The blower cabinet of our lifter cart is 680 mm long, with a removable door on each long side. We need the fixed surround that the door stands in, flush with it. The door is 1.5 mm sheet and weighs about 4 kg.

Datum: middle of the side, at the cabinet's underside; x along, y up. Behind your part lie the floor's upturned edge, up to y = 65, and the end walls' returns, from the corners in to x = ±275. Your part is fixed to these for good. The walls' corner bends take up the last 3 mm at each end, and their flat returns end at y = 595. The lid's skirt hangs outside, down to y = 559.5.

The opening should be at least 550 × 500 for service. M5 nuts for the door's keepers sit in the floor's edge at y = 42: four, 20 apart, about x = ±235. Make 120 a year.

To lie flush with the door, the surround is the same 1.5 mm sheet. DC01 spot-welds well to the returns behind it. It is one flat laser-cut piece, 674 × 595, which stops where the corner bends begin.

The opening is 580 wide, from y = 53 to 572. These edges come from what lies behind and in front:

- The wall returns show 15 mm inside each side, and the floor's edge 12 mm above the sill. The door rests against both and can't fall in.
- The lid's skirt hangs 12.5 mm below the opening's top, and so holds the door's upper edge.

The sill bears the door's 4 kg on its edge, backed by the floor. Eight 5.5 mm holes let the keeper screws through to their nuts.

The blank is too large for our tumbler, so its edges are brushed by hand before welding.

CAD program (CadQuery, mm):

```python
"""Side frame. Drawn flat: x along the cabinet, y up."""

import cadquery as cq

CAB_L = 680
CAB_H = 598
SKIN = 1.5
POST = 50
SILL = 53
DOOR_TOP = 572
KEEPER_Y = 235
KEEPER_Z = 42
KEEPER_SCREWS = 4
KEEPER_PITCH = 20
CLEAR = {4: 4.5, 5: 5.5, 6: 6.6, 8: 9, 10: 11, 12: 13.5, 16: 18}
KEEPER_SCREWS_AT = [(side * KEEPER_Y + (k - (KEEPER_SCREWS - 1) / 2) * KEEPER_PITCH, KEEPER_Z) for side in (-1, 1) for k in range(KEEPER_SCREWS)]

frame = (
    cq.Workplane("XY")
    .moveTo(0, (CAB_H - 2 * SKIN) / 2)
    .rect(CAB_L - 4 * SKIN, CAB_H - 2 * SKIN)
    .moveTo(0, (SILL + DOOR_TOP) / 2)
    .rect(CAB_L - 2 * POST, DOOR_TOP - SILL)
    .pushPoints(KEEPER_SCREWS_AT)
    .circle(CLEAR[5] / 2)
    .extrude(SKIN)
)

result = frame
```
